- Rear wall of a domed blanket chest; 120 a year.
- Datum: middle of the inside face at the rim; x along, y down the face. It leans out 4° and meets the bottom boards at y 426.
- Ends: inside faces at x ±498, edges let in 3 mm. Each has eleven dovetails, 12 long, 22 wide at the tip, from 8 to 20 mm outside that face, every 38 mm from y 23.
- Hinges at x ±410: a strap 35 × 3 crosses the rim; outside, 4 mm screws 17 mm either side at y 34, and a 5 mm rivet at y 107.
- Till boards enter 5 mm: side x −368 to −358, y 33 to 93; floor x −498 to −368, y 83 to 93. Lid pivot: 6 mm, x −488, y 25.
- Six 3 mm bottom screws, 180 apart.
- At least 10 cm² of air at the rim.
- A 1,000 N sitter; 8 to 12 per cent wood moisture.

All the pockets open to the inside face, so one routing setup cuts them. The wall is a 20 mm edge-glued pine panel with level grain. It is ripped to its 4° bevels and routed from the inside face.

The end seats are 3 mm deep and the dovetail sockets a further 12 mm, which leaves 5 mm of wood outside them. Their mouths are rounded to R3 to fill the round roots that a cutter leaves on the tails.

The till grooves are 6 mm deep, so its boards stop 1 mm short of the floor and cannot hold the corners open. A 7 mm hole lets the 6 mm pivot turn.

At the rim, two notches 42 mm wide and 12 mm deep pass the hinge straps. Two gaps of 160 × 4.5 mm between them give 14 cm² of air.

The rivet holes go right through at 5.2 mm. The screw pilots outside and below are drilled in a jig.

The part in FreeCAD (millimetres):

```python
"""Back. The origin is the brief's datum, but y runs up the wall, so the brief's y are negative here; z points into the chest."""

from math import cos, radians, tan

import FreeCAD as App
import Part
from FreeCAD import Vector

LENGTH = 1036
FOOT_DEPTH = 470
RIM = 440
LEAN, BOTTOM = 4, 15
WALL = 20
INSIDE = LENGTH - 2 * WALL
COS, TAN = cos(radians(LEAN)), tan(radians(LEAN))
WALL_H = (RIM - BOTTOM) / COS
TAIL_L = 12
TAIL_W = 22
TAIL_FLARE = 8
SEAT = 3  # the ends are let this far into the wall, and are cramped home against that shoulder
REBATE, SOCKET_R, CORNER_R = 8, 6, 3  # the pins are rounded to fill the round roots of the tails
BODY_TAILS = [-WALL_H / 2 + 38 * i for i in range(-5, 6)]
PILOTS, PILOT_DEPTH = {1.6: 1.2, 3: 2, 4: 2.6}, 17  # by the size of pin or screw
VENTS, VENT_W, VENT_H = [(-170, 0), (170, 0)], 160, 4.5  # air gaps in the rear rim, should a child climb in


def inner(z):
    """Half the depth between front and back at a height."""
    return FOOT_DEPTH / 2 + z * TAN - WALL / COS


FOOT_PILOT = 21
BOARD_SCREWS = [(x, 0) for x in range(-450, 451, 180)]
SCREW_Y = 9  # from the edge of the foot board
TILL_W = 130
TILL_H = 60
TILL_T = 10
TILL_TOP = RIM - 33
HOUSING = 6
TILL_X, TILL_LOW = TILL_W - INSIDE / 2, TILL_TOP - TILL_H
FLAP_T = 15
FLAP_IN = 10
PIVOT_D = 7
DOWEL_OUT = 12
FLAP_X = FLAP_IN - INSIDE / 2
HINGE_X = 410
NOTCH_W = 42
NOTCH_H = 12
HINGES = [(-HINGE_X, 0), (HINGE_X, 0)]
LEAF_SCREWS = [(-17, -34), (17, -34)]
LEAF_RIVET = (0, -107)
LEAF_RIVET_D = 5

WALL_SECTION = [(0, 0), (-WALL_H, 0), (WALL * TAN - WALL_H, -WALL), (WALL * TAN, -WALL)]
SOCKET_X = INSIDE / 2 + REBATE - SOCKET_R
UP = Vector(0, 0, 1)


def prism(points, direction):
    """A closed outline extruded along a vector."""
    return Part.Face(Part.makePolygon(points + points[:1])).extrude(direction)


def rounded(points, width, height, depth):
    """Round-cornered blocks reaching down from the inner face."""
    block = Part.makeBox(width, height, depth, Vector(-width / 2, -height / 2, -depth))
    upright = [e for e in block.Edges if abs(e.tangentAt(e.FirstParameter).z) > 0.9]
    block = block.makeFillet(CORNER_R, upright)
    return [block.translated(Vector(x, y, 0)) for x, y in points]


def tail_socket():
    """One dovetail socket, running out along x from its root at x = 0, widest at its floor."""
    flare = TAIL_L * tan(radians(TAIL_FLARE))
    half = TAIL_W / 2
    flat = half - SOCKET_R
    channel = prism(
        [
            Vector(SOCKET_R, -half, 0),
            Vector(SOCKET_R, half, 0),
            Vector(SOCKET_R, half - flare, TAIL_L),
            Vector(SOCKET_R, flare - half, TAIL_L),
        ],
        Vector(2 * WALL - SOCKET_R, 0, 0),
    )
    root = prism(
        [
            Vector(0, -flat, 0),
            Vector(SOCKET_R, -flat, 0),
            Vector(SOCKET_R, -flat, TAIL_L),
            Vector(flare, -flat, TAIL_L),
        ],
        Vector(0, 2 * flat, 0),
    )
    quarter = Part.makeCone(SOCKET_R, SOCKET_R - flare, TAIL_L, Vector(), UP, 90)
    corners = [
        quarter.rotated(Vector(), UP, angle).translated(Vector(SOCKET_R, y, 0))
        for angle, y in ((90, flat), (180, -flat))
    ]
    return channel.multiFuse([root] + corners).removeSplitter()


def socketed(section, length, tails):
    """A bevelled board with a seat and dovetail sockets in both ends."""
    board = prism([Vector(-length / 2, y, z) for y, z in section], Vector(length, 0, 0))
    seats = [
        Part.makeBox(2 * WALL, 2 * RIM, WALL, Vector(side * (INSIDE / 2 + WALL) - WALL, -RIM, -SEAT))
        for side in (-1, 1)
    ]
    socket = tail_socket()
    sockets = [
        socket.rotated(Vector(), UP, angle).translated(Vector(side * SOCKET_X, y, -SEAT - TAIL_L))
        for side, angle in ((-1, 180), (1, 0))
        for y in tails
    ]

    def is_mouth(edge):
        c = edge.CenterOfMass
        return (
            abs(c.z + SEAT) < 0.01
            and SOCKET_X < abs(c.x) < length / 2 - 1
            and any(abs(c.y - y) < TAIL_W / 2 for y in tails)
        )

    board = board.cut(seats).cut(sockets).removeSplitter()
    return board.makeFillet(CORNER_R, [e for e in board.Edges if is_mouth(e)])


back = socketed(WALL_SECTION, LENGTH, BODY_TAILS)

# The till's two housings, and its pivot hole
low, high = (TILL_LOW - RIM) / COS, (TILL_TOP - RIM) / COS
back = back.cut(
    rounded([(TILL_X + TILL_T / 2, (low + high) / 2)], TILL_T + 0.2, high - low + 2 * CORNER_R, HOUSING)
)
back = back.cut(
    rounded([(TILL_X - TILL_W / 2, low + TILL_T / 2 + 0.3)], TILL_W + 2 * CORNER_R, TILL_T + 0.6, HOUSING)
)
back = back.cut(
    Part.makeCylinder(
        PIVOT_D / 2,
        DOWEL_OUT,
        Vector(FLAP_X, high + FLAP_T / 2 + DOWEL_OUT / 2 * TAN, -DOWEL_OUT),
    )
)

# Pilots for the foot screws, square to the bevelled bottom edge
pilot_z = (inner(BOTTOM) + SCREW_Y - FOOT_DEPTH / 2) * COS
bottom_edge = Vector(0, -WALL_H - pilot_z * TAN, pilot_z)
back = back.cut(
    [
        Part.makeCylinder(
            PILOTS[3] / 2, FOOT_PILOT, bottom_edge + Vector(x, 0, 0), Vector(0, COS, COS * TAN)
        )
        for x, _ in BOARD_SCREWS
    ]
)

back = back.cut(rounded(HINGES, NOTCH_W, 2 * NOTCH_H, WALL))  # the straps pass through the rim
back = back.cut(rounded(VENTS, VENT_W, 2 * VENT_H, WALL))

back = back.cut(
    [
        Part.makeCylinder(PILOTS[4] / 2, PILOT_DEPTH, Vector(hx + x, hy + y, -WALL))
        for hx, hy in HINGES
        for x, y in LEAF_SCREWS
    ]
)
back = back.cut(
    [
        Part.makeCylinder(
            LEAF_RIVET_D / 2 + 0.1,
            4 * WALL,
            Vector(hx + LEAF_RIVET[0], hy + LEAF_RIVET[1], -2 * WALL),
        )
        for hx, hy in HINGES
    ]
)

result = back.removeSplitter()
Part.show(result)
```
